- Joins a driven wheel and its servo to the end of a robot's leg. Fifteen a year.
- Datum: centre of the leg's end face, 42.3 (y) x 35 mm (z), with x pointing out along the leg.
- Four M3 screws come through that face at y = ±14, z = ±10, and stand 5 mm out.
- The wheel turns about a line along y at x = 52. Tyre 80 x 30 mm, mid-plane at y = -9.5.
- The wheel brings a 25 x 37 x 7 mm bearing, lying from y = -2 to 5. Its inner ring is to be held here.
- A 19.6 mm drive stub passes through the bearing to the servo's horn face at y = 7.75.
- Servo: 45.2 x 24.7 x 32 mm, front face at y = 10.4, with four M2 threads 16 and 29 behind its axis, ±10 across. The axis lies 12.35 mm from the case's near end, and a 20 mm horn stands out of the front face.
- Hold the servo's 3.2 mm lead near the leg.
- Loads at the tread: 20 N radial, 12 N sideways.

The wheel's weight should pass into the leg without touching the servo. So a hollow boss carries the bearing, and the drive stub runs through it with 0.5 mm all round. At the boss's thinnest tube, 24.94 mm outside and 20.6 inside, both loads together give about 780 / 814 = 1 MPa.

The servo is still loaded. The tyre's mid-plane lies 11 mm outside the bearing's, so the loads tip the wheel with up to 20 x 11 + 12 x 40 = 700 N mm, and one bearing on a slip fit hardly resists that. Nor does the boss stop the ring from sliding off outward. The stub passes most of the tipping, and the 12 N, to the servo's shaft. Get the servo maker's limits for both before this is made; if they are lower, the wheel needs a second bearing, and the rings must be held endways.

PA12 powder printing makes boss, pocket and gussets in one piece. The boss is then machined to 24.94 mm, so the inner ring slips on.

A web 12 mm thick reaches out behind the tyre. The servo sits 9.6 mm deep in it, turned 40 degrees, on a 2.4 mm floor with four countersunk M2 holes. The pocket has 0.5 mm of play, so that the servo goes in freely; the countersunk heads then set its place. They lie behind the tyre, so the servo is screwed fast before the wheel goes on, and cannot centre itself on the stub. To keep horn and bearing in line, leave these four holes out of the print, then drill them at 2.2 mm and countersink them in the same setting as the boss. A drill would follow a printed hole.

The end plate is 6 mm thick, with holes for threaded inserts. Two gussets tie it to the web. A keyhole with a 2.6 mm slit snaps over the lead.

The model, in OpenSCAD:

```openscad
// Wheel carrier. A deep web on the end of the leg's last link, the shin: the wheel servo lies in its pocket, and its boss carries the wheel's bearing.

$fn = 96;
eps = 0.01;

M2_FREE = 2.2;
M2_SINK = 4.5;                                  // ISO 10642 head
SLIP_ON_NYLON = 0.06;
SERVO_L = 45.2;
SERVO_W = 24.7;
SERVO_H = 32;
SERVO_NOSE = SERVO_W / 2;
SERVO_CORNER = 5;
HORN_SPAN = 37.3;
HORN_D = 20;
CASE_ROWS = [-16, -29];
CASE_HALF = 10;
CASE_HOLES = [for (x = CASE_ROWS, s = [-1, 1]) [x, s * CASE_HALF]];
LEAD_D = 3.2;
INSERT_D = 4;
SHIN_H = 35;
CHEEK_T = 2.5;
MODULE_HOLES = [for (y = [-14, 14], z = [-10, 10]) [y, z]];     // for the leg's four M3 screws
WHEEL_X = 52;
WHEEL_SERVO_TURN = 40;
WHEEL_BEARING = [25, 28.8, 29.2, 37, 7];                        // 6805
BOSS_D = WHEEL_BEARING[0] - SLIP_ON_NYLON;
BEARING_Y = -2;
END_PLAY = 0.4;
CARRIER_T = 6;
CARRIER_FAR = 32;
CARRIER_WEB = [8, 20];
GUSSET_T = 3;
POCKET_FLOOR = 2.4;
POCKET_WALL = 3;
POCKET_PLAY = 0.5;
KEYHOLE_Z = 5;                                                  // snaps over the lead, beside the shin
KEYHOLE_SLIT = 2.6;
WHEEL_SERVO_Y = CARRIER_WEB[0] + POCKET_FLOOR + SERVO_H / 2;

SHIN_W = HORN_SPAN + 2 * CHEEK_T;

near = CARRIER_WEB[0];
far = CARRIER_WEB[1];
ring = WHEEL_BEARING[1];
width = WHEEL_BEARING[4];

// The servo's case seen along its axis, larger all round by more.
module servo_outline(more = 0) {
    nose = SERVO_NOSE + more;
    half = SERVO_W / 2 + more;
    corner = SERVO_CORNER + more / 2;
    hull() {
        polygon([[nose - corner, -half], [nose, corner - half],
                 [nose, half - corner], [nose - corner, half]]);
        for (s = [-1, 1])
            translate([SERVO_NOSE - SERVO_L + 1, s * (SERVO_W / 2 - 1)])
                circle(r = 1 + more);
    }
}

module seat() {
    translate([WHEEL_X, 0]) rotate(WHEEL_SERVO_TURN) children();
}

// Extrudes an XZ profile from y = from to y = to.
module along_y(from, to) {
    translate([0, to, 0]) rotate([90, 0, 0])
        linear_extrude(to - from) children();
}

module plate() {
    rotate([90, 0, 90]) linear_extrude(CARRIER_T) difference() {
        translate([-SHIN_W / 2, -SHIN_H / 2])
            square([SHIN_W / 2 + CARRIER_FAR, SHIN_H]);
        for (p = MODULE_HOLES)
            translate(p) circle(d = INSERT_D);
        translate([WHEEL_SERVO_Y, KEYHOLE_Z]) {
            circle(d = LEAD_D);
            translate([0, -KEYHOLE_SLIT / 2]) square([CARRIER_FAR, KEYHOLE_SLIT]);
        }
    }
}

module web() {
    along_y(near, far) {
        translate([CARRIER_T - eps, -SHIN_H / 2])
            square([WHEEL_X - CARRIER_T + eps, SHIN_H]);
        translate([WHEEL_X, 0]) circle(d = SHIN_H);
        seat() servo_outline(POCKET_PLAY + POCKET_WALL);
    }
}

module gusset(z, length) {
    translate([0, 0, z]) linear_extrude(GUSSET_T)
        polygon([[0, far - eps], [length, far - eps], [length, far],
                 [CARRIER_T, CARRIER_FAR], [0, CARRIER_FAR]]);
}

// bearing boss
module boss() {
    shoulder = near - BEARING_Y - width - END_PLAY;
    top = near - BEARING_Y;
    translate([WHEEL_X, near, 0]) rotate([90, 0, 0]) rotate_extrude()
        polygon([[0, -eps], [ring / 2 - 0.4, -eps], [ring / 2 - 0.4, shoulder],
                 [BOSS_D / 2, shoulder], [BOSS_D / 2, top - 0.5],
                 [BOSS_D / 2 - 0.5, top], [0, top]]);
}

module case_hole() {
    translate([0, 0, -POCKET_FLOOR - eps])
        cylinder(d = M2_FREE, h = POCKET_FLOOR + 2 * eps);
    translate([0, 0, -M2_SINK / 2])
        cylinder(r1 = 0, r2 = M2_SINK / 2 + eps, h = M2_SINK / 2 + eps);
}

difference() {
    union() {
        plate();
        web();
        gusset(SHIN_H / 2 - GUSSET_T, WHEEL_X - 8);
        gusset(-SHIN_H / 2, WHEEL_X / 3);
        boss();
    }
    along_y(near + POCKET_FLOOR, near + POCKET_FLOOR + SERVO_H)
        seat() servo_outline(POCKET_PLAY);
    along_y(BEARING_Y - eps, CARRIER_FAR)
        translate([WHEEL_X, 0]) circle(r = HORN_D / 2 + 0.3);
    translate([WHEEL_X, near, 0]) rotate([90, 0, 0]) rotate(WHEEL_SERVO_TURN)
        for (p = CASE_HOLES)
            translate(p) case_hole();
}
```
